At 15,000 rpm, this part joins a drone motor's magnet ring to its shaft and carries the propeller. The datum is the 7.6 mm shoulder of the shaft on which it rests; above that the shaft is 6.03 mm thick. The propeller's 18 mm hub sits 7 mm above the datum, clamped down by an M5 nut. The steel ring, 37.2 mm outside and 33.7 mm inside, has its top 2 mm below the datum. Inside it go 14 evenly spaced magnets, each 21° of arc between radii 15.8 and 16.8 mm, with tops 3.7 mm below; they need spacing while their glue sets. The stator is 31 mm across with its top 3.5 mm below, and its coils reach radius 14.4 mm and 1 mm below. They need cooling air. Peak torque is 0.62 N m, thrust 40 N. Make 800 a year.

Everything here turns about one axis, so bore, propeller seat and ring spigot are turned from 7075-T6 bar; the windows and magnet seats are then milled.

The 6 mm bore is pressed on the shaft with 0.03 mm of interference, and the propeller nut clamps the cap to the shoulder. The seat is 14 mm across. A 33.66 mm spigot centres the ring and leaves 0.04 mm for glue.

Below the spigot stand 14 teeth, 1.5 mm long and 1.2 mm wide. The gaps between magnets are 1.30 mm at their narrowest, so the teeth space them without a jig. The spigot's wall is 1 mm, which keeps the teeth 0.33 mm from the stator.

The flat underside runs 1 mm above the coils. Six windows between radii 7.8 and 15.2 mm open over them for air. The spokes between are 3 mm wide, and the conical top makes them about 4.3 mm thick at the hub and 2.2 mm at the outside.

The model, in CadQuery:

```python
"""Bell cap. The shaft's shoulder, the datum, is at z = 28; the propeller is above it."""

import math
import cadquery as cq

BELL_D, RING_WALL, RING_Z, RING_H = 37.2, 1.75, 8, 18  # the ring's wall carries half of each pole's flux
RIM_Z, CONE_Z, SEAT_Z, SEAT_D = 29.3, 32.5, 35, 14
CEILING_Z, SPIGOT_H, SPIGOT_WALL, GLUE_GAP = 28, 1.7, 1, 0.04
WINDOWS, WINDOW_R, SPOKE_W, WINDOW_CORNER = 6, (7.8, 15.2), 3, 1.7
POLES = 14
MAGNET_TOP, DIVIDER_W, DIVIDER_H = RING_Z + RING_H - SPIGOT_H, 1.2, 1.5  # the cap's teeth between the magnets
BELL_BORE = 6
LEAD_IN = 0.3


def spun(u, v, angle):
    c, s = math.cos(math.radians(angle)), math.sin(math.radians(angle))
    return u * c - v * s, u * s + v * c


def bell_window():
    """A window between two spokes, about +x."""
    half, (inner, outer) = 180 / WINDOWS, WINDOW_R
    a, b = (half - math.degrees(math.asin(SPOKE_W / 2 / r)) for r in WINDOW_R)
    return (
        cq.Workplane("XY")
        .moveTo(*spun(inner, 0, -a))
        .lineTo(*spun(outer, 0, -b))
        .threePointArc((outer, 0), spun(outer, 0, b))
        .lineTo(*spun(inner, 0, a))
        .threePointArc((inner, 0), spun(inner, 0, -a))
        .close()
        .extrude(SEAT_Z)
        .edges("|Z")
        .fillet(WINDOW_CORNER)
    )


spigot, top, lip, c = BELL_D / 2 - RING_WALL - GLUE_GAP / 2, RING_Z + RING_H, MAGNET_TOP - DIVIDER_H, LEAD_IN
cap = (
    cq.Workplane("XZ")
    .polyline([(BELL_BORE / 2 + c, CEILING_Z), (spigot - SPIGOT_WALL, CEILING_Z), (spigot - SPIGOT_WALL, lip), (spigot - c, lip),
               (spigot, lip + c), (spigot, top), (BELL_D / 2, top), (BELL_D / 2, RIM_Z), (SEAT_D / 2, CONE_Z), (SEAT_D / 2, SEAT_Z - c),
               (SEAT_D / 2 - c, SEAT_Z), (BELL_BORE / 2, SEAT_Z), (BELL_BORE / 2, CEILING_Z + c)])
    .close()
    .revolve(360, (0, 0), (0, 1))
)

# a seat for each magnet
dividers = (
    cq.Workplane("XY")
    .workplane(offset=lip)
    .polarArray(spigot, 180 / POLES, 360, POLES)
    .rect(4 * SPIGOT_WALL, DIVIDER_W)
    .extrude(DIVIDER_H)
)
seats = cq.Workplane("XY").workplane(offset=lip).circle(BELL_D / 2).extrude(DIVIDER_H).cut(dividers)
cap = cap.cut(seats)

window = bell_window()
for k in range(WINDOWS):
    cap = cap.cut(window.rotate((0, 0, 0), (0, 0, 1), 360 * k / WINDOWS))

result = cap
```
